A float switch must report the first liquid on the floor of a closed room under a wet bench, where a tank of spent acid stands. The bracket holds that switch.

- Stands on a flat, weldable PP floor; the switch's axis is level, 14 mm above the floor.
- Switch: M16 shank 20 mm long, with a hexagon flange of 22 across flats on one side and a lock nut, 22 across flats and 6 high, on the other.
- The switch works only one way up. It must be held upright while the nut is tightened.
- Load: the switch's 25 g and the torque of a hand spanner.
- May stand in HF or HCl after a leak.
- 20 a year.

A threaded hole would leave the float at whatever angle the thread ends. The hole is therefore plain, 16.5 mm, and the nut clamps the switch in any position.

The bracket is a block of 12 mm PP sheet, 40 wide and 34 high, cut by laser with its hole and welded at the two ends of its lower edge to the bottom of a sump in the floor. With the 6 mm nut, 12 mm uses 18 of the shank's 20 mm.

The axis height of 14 mm just clears the hexagons: 22 across flats is 12.7 mm to a corner, so 1.3 mm stays free above the sump's bottom. That is too little for a weld bead, so the foot's two long sides stay bare and only its 12 mm ends are welded. Below the hole 5.75 mm of plastic remains, at the sides and top 11.75 mm. The two end welds, 40 mm apart, take the spanner's torque: 5 N m puts 125 N on each, or under 4 N/mm2 in a 4 mm fillet.

On the room's own floor this switch would miss the first liquid. The float is 13 mm thick, so liquid touches it only when 7.5 mm deep and lifts it at about 14 mm, and the hexagons let this switch go no more than 1.3 mm lower. The bracket therefore stands in a sump, which is asked of the floor's designer: a flat PP tray 160 mm long and 100 wide, welded tight under a cut-out in the floor, with its bottom 20 mm below the floor's upper face. Its length lies along the switch, with 80 mm free in front of the flange: the switch reaches 70 mm through the bracket from there, and is fitted and drawn out that way. The axis stays 14 mm above the tray's bottom, so the float lifts while the liquid is still 6 mm below the room's floor, when at most 0.22 L has run in. The first liquid of a leak elsewhere still goes unreported until its puddle, some 4 mm thick on level PP, has reached the sump and filled it that far; by then up to 4 L can stand on each square metre of the floor. After a leak the sump must be sucked dry, or the switch stays tripped.

The model, in CadQuery:

```python
"""Leak bracket, drawn lying flat: y points up, the sump's bottom is at y = -17, and the origin is the middle of one face.

BASE and LEAK_FLOAT are places in the whole bench; the room's floor has its upper face at BASE + SHEET there,
and the bracket stands on the bottom of a sump, SUMP below that.
"""

import cadquery as cq

BASE = 50
SHEET = 12
FLOAT_THREAD = 16
FLOAT_HOLE = FLOAT_THREAD + 0.5
SUMP = 20  # lets the float lift before the liquid round it is level with the room's floor
LEAK_FLOAT = (-400, 56)

# The bracket reaches 20 to each side of the float and above it, and down to the sump's bottom
u0, u1 = LEAK_FLOAT[0] - 20, LEAK_FLOAT[0] + 20
v0, v1 = BASE + SHEET - SUMP, LEAK_FLOAT[1] + 20
u, v = (u0 + u1) / 2, (v0 + v1) / 2

result = (
    cq.Workplane("XY")
    .rect(u1 - u0, v1 - v0)
    .moveTo(LEAK_FLOAT[0] - u, LEAK_FLOAT[1] - v)
    .circle(FLOAT_HOLE / 2)
    .extrude(SHEET)
)
```
